- Job: support the lower run of a rubber track. Two wheels sit on each hub, one at either end.
- Hub seat: 58.04 mm in diameter and 28 mm long, against a 62 mm shoulder. A bearing seat lies directly under it, so the interference must stay light, about 0.04 mm.
- The hub's axis is 62 mm above the track's inner face, on which the wheel rolls.
- Between the two wheels pass the track's guide lugs, 54 mm wide in all. The hub's shoulders stand 62 mm apart.
- Load: 1.1 kN on each wheel, when a 450 kg machine balances on four of them over a kerb.
- Grit and water all the time; walking speed.
- Quantity: 480 a year.

Eight plain wheels in each machine, running in grit, suit sand-cast iron. Only the two faces that matter are turned: the tread, 124 mm in diameter, and the eye, bored to 58.00 mm. That gives 0.04 mm of interference on the hub, a light fit that spares the bearing seat beneath.

The wheel is 28 mm wide, like its seat, so it stays outside the shoulder and leaves the guide lugs 4 mm on each side.

The section has a rim 9 mm thick, a boss 8 mm thick and a 12 mm web between them. The web is a ring only about 16 mm wide, too narrow for useful spoke windows, so it stays closed and the mould needs no cores there. Rim and boss lean 2° toward the web so that the pattern draws, and 3 mm fillets join them to it. Chamfers of 0.5 mm at the eye lead the wheel onto its hub.

The model, in CadQuery:

```python
"""Roller wheel."""

from math import radians, tan
import cadquery as cq

LEAD_IN = 0.5
ROLLER_R = 62
HUB_SEAT = 58
WHEEL_W = 28
BOSS_D = 78
DRAFT = 2


def wheel(bore, boss, boss_w, web, rim_in, rim, rim_w):
    """A cast wheel about z = 0: boss, web and rim."""
    lean = lambda high: high / 2 * tan(radians(DRAFT))
    upper = [
        (bore / 2, boss_w / 2),
        (boss / 2, boss_w / 2),
        (boss / 2 + lean(boss_w - web), web / 2),
        (rim_in - lean(rim_w - web), web / 2),
        (rim_in, rim_w / 2),
        (rim, rim_w / 2),
    ]
    lower = [(r, -z) for r, z in upper[::-1]]
    return (
        cq.Workplane("XZ")
        .polyline(upper + lower)
        .close()
        .revolve(360, (0, 0, 0), (0, 1, 0))
        .edges("%CIRCLE")
        .filter(lambda e: abs(abs(e.Center().z) - web / 2) < 0.01)
        .fillet(3)
        .edges("%CIRCLE")
        .filter(lambda e: min(abs(e.radius() - bore / 2), abs(e.radius() - rim)) < 0.01)
        .chamfer(LEAD_IN)
    )


ROLLER_SHAPE = dict(boss=BOSS_D - 4, boss_w=WHEEL_W, web=12, rim_in=ROLLER_R - 9, rim=ROLLER_R, rim_w=WHEEL_W)

result = wheel(HUB_SEAT, **ROLLER_SHAPE)
```
